Please design one gear that serves four times in the reduction train of a small toy, 400,000 a year. Module is 0.5, pressure angle 20 degrees.

Each gear drives the next identical one at 9.55 mm centres, slowing it about 2.8 times; successive gears sit 2.1 mm further along x. The first is driven by an 8-tooth pinion with a profile shift of 0.3, at 9.15 mm. The last drives a 24-tooth gear at 8.55 mm, 1.4 mm wide, whose back lies 2.1 mm along from this gear's back. Except at the 8-tooth pinion, centres include 0.05 mm of clearance.

They turn free on fixed steel pins of 1.5 mm. Two share a pin, back to back distance 4.2 mm, and the rest run against fixed bosses. The first turns at 2,290 rpm; the last carries 4 mN m when stalled. No grease, indoors.

At 9.5 mm nominal centres and module 0.5, two meshing gears share 38 teeth; a ratio of 2.8 makes that 28 and 10. The same 10 teeth suit the 24-tooth gear at 8.55 mm.

Acetal runs dry on steel, and injection moulding makes both sets of teeth in one half of the tool, so they stay concentric. The bore is 1.6 mm on the 1.5 mm pin.

The wheel is 1.2 mm wide, so neighbours 2.1 mm apart pass with 0.9 mm between them. Overall length is 4.1 mm, which leaves 0.1 mm of end play on the shared pin. The last 0.3 mm is a plain nose, 3 mm across: it rubs on the next back or boss and keeps the teeth off it. The gate sits in a well 0.3 mm deep, so its stub does not stand proud of the back.

Stalled, the pinion's teeth carry 4 / 2.5 = 1.6 N. Over 1.4 mm of face that is about 1.6 / (1.4 x 0.5 x 0.2) = 11 MPa, low for acetal.

CAD program (build123d, mm):

```python
"""Compound gear. Its nose runs on the next gear's back, or on a boss, and keeps the teeth off them."""

import functools
import math
from build123d import *

SIDE, PLAN, FRONT = Plane.YZ, Plane.XY, Plane.XZ


def polar(start, length, angle):
    return start[0] + length * math.cos(math.radians(angle)), start[1] + length * math.sin(math.radians(angle))


def bearing(start, end):
    return math.degrees(math.atan2(end[1] - start[1], end[0] - start[0]))


RIB_DRAFT = 0.6
PLAY = 0.1
LEAD_IN = 0.3
GATE_WELL_D, GATE_WELL_DEPTH = 2.0, 0.3  # sinks a gate's stub under a face that runs
MODULE = 0.5
PRESSURE_ANGLE = 20
BACKLASH = 0.06
PINION_TEETH = 10
WHEEL_TEETH = 28
GEAR_FACE, GEAR_STEP, NOSE_D, NOSE_H, GEAR_GATE_R = 1.2, 2.1, 3.0, 0.3, 4.4  # the wheels pass each other 0.9 apart
GEAR_LENGTH = 2 * GEAR_STEP - PLAY
BORE_D = 1.6


def moved_in(corners, inset):
    """The same corners with every side moved in by inset."""
    out = []
    for before, corner, after in zip(corners[-1:] + corners[:-1], corners, corners[1:] + corners[:1]):
        way_in = bearing(before, corner)
        turn = (bearing(corner, after) - way_in + 180) % 360 - 180
        radius = corner[2] if len(corner) > 2 else 0
        radius = radius and max(radius - math.copysign(1, turn) * inset, 0.2)
        out.append((*polar(corner, inset / math.cos(math.radians(turn / 2)), way_in + turn / 2 + 90), radius))
    return out


def outline(corners, plane=PLAN, inset=0):
    """The sketch of an outline."""
    corners = moved_in(corners, inset)
    with BuildSketch() as sketch:
        Polygon(*[corner[:2] for corner in corners], align=None)
        for u, v, radius in corners:
            if radius:
                fillet(sketch.vertices().sort_by_distance((u, v, 0))[0], radius)
    return plane * sketch.sketch.face()


def peg(at, d, start, end, lean=0, plane=SIDE, lead=0, mouth=0):
    """A round boss, pin or hole, d across at its start; lead chamfers its far end, and mouth flares its start."""
    length, way = abs(end - start), math.copysign(1, end - start)
    tip = tapered(d, length, lean) / 2
    foot = [(d / 2 + mouth, 0), (d / 2, mouth)] if mouth else [(d / 2, 0)]
    nose = [(tip, length - lead), (tip - lead, length)] if lead else [(tip, length)]
    axis = Plane(plane.from_local_coords((*at, start)), plane.x_dir, plane.z_dir * way)
    with BuildPart() as part:
        revolve(outline([(0, 0), *foot, *nose, (0, length)], axis * FRONT), Axis(axis.origin, axis.z_dir))
    return part.part


def tapered(size, length, lean=RIB_DRAFT):
    """What draft leaves of a size after that length."""
    return size - 2 * length * math.tan(math.radians(lean))


def gate_well(radius):
    return peg((radius, 0), GATE_WELL_D, 0, GATE_WELL_DEPTH, lead=GATE_WELL_DEPTH / 2)


@functools.cache
def teeth(count, shift=0):
    """The sketch of an involute spur gear, with a tooth on the y axis."""
    pitch = count * MODULE / 2
    base, tip, root = pitch * math.cos(math.radians(PRESSURE_ANGLE)), pitch + (1 + shift / 2) * MODULE, pitch - (1.25 - shift) * MODULE
    thick = (math.pi / 2 + 2 * shift * math.tan(math.radians(PRESSURE_ANGLE))) * MODULE - BACKLASH
    involute = lambda r: math.degrees(math.tan(a := math.acos(min(base / r, 1))) - a)
    half = lambda r: math.degrees(thick / 2 / pitch) + involute(pitch) - involute(r)
    flank = lambda r, side: polar((0, 0), r, side * half(r))
    with BuildSketch() as tooth:
        with BuildLine():
            Polyline(flank(base, 1), flank(root - 0.1, 1), flank(root - 0.1, -1), flank(base, -1))
            for side in (-1, 1):
                ThreePointArc(flank(base, side), flank(pitch + MODULE / 5, side), flank(tip, side))
            Line(flank(tip, -1), flank(tip, 1))
        make_face()
    with BuildSketch() as gear:
        Circle(root)
        with PolarLocations(0, count):
            add(tooth.sketch)
    return SIDE * gear.sketch.face()


with BuildPart() as gear:
    extrude(teeth(WHEEL_TEETH), GEAR_FACE, dir=(1, 0, 0))
    extrude(teeth(PINION_TEETH), GEAR_LENGTH - NOSE_H, dir=(1, 0, 0))
    add(peg((0, 0), NOSE_D, GEAR_LENGTH - NOSE_H, GEAR_LENGTH))
    add([peg((0, 0), BORE_D, GEAR_LENGTH, 0, mouth=LEAD_IN), gate_well(GEAR_GATE_R)], mode=Mode.SUBTRACT)

result = gear.part
```
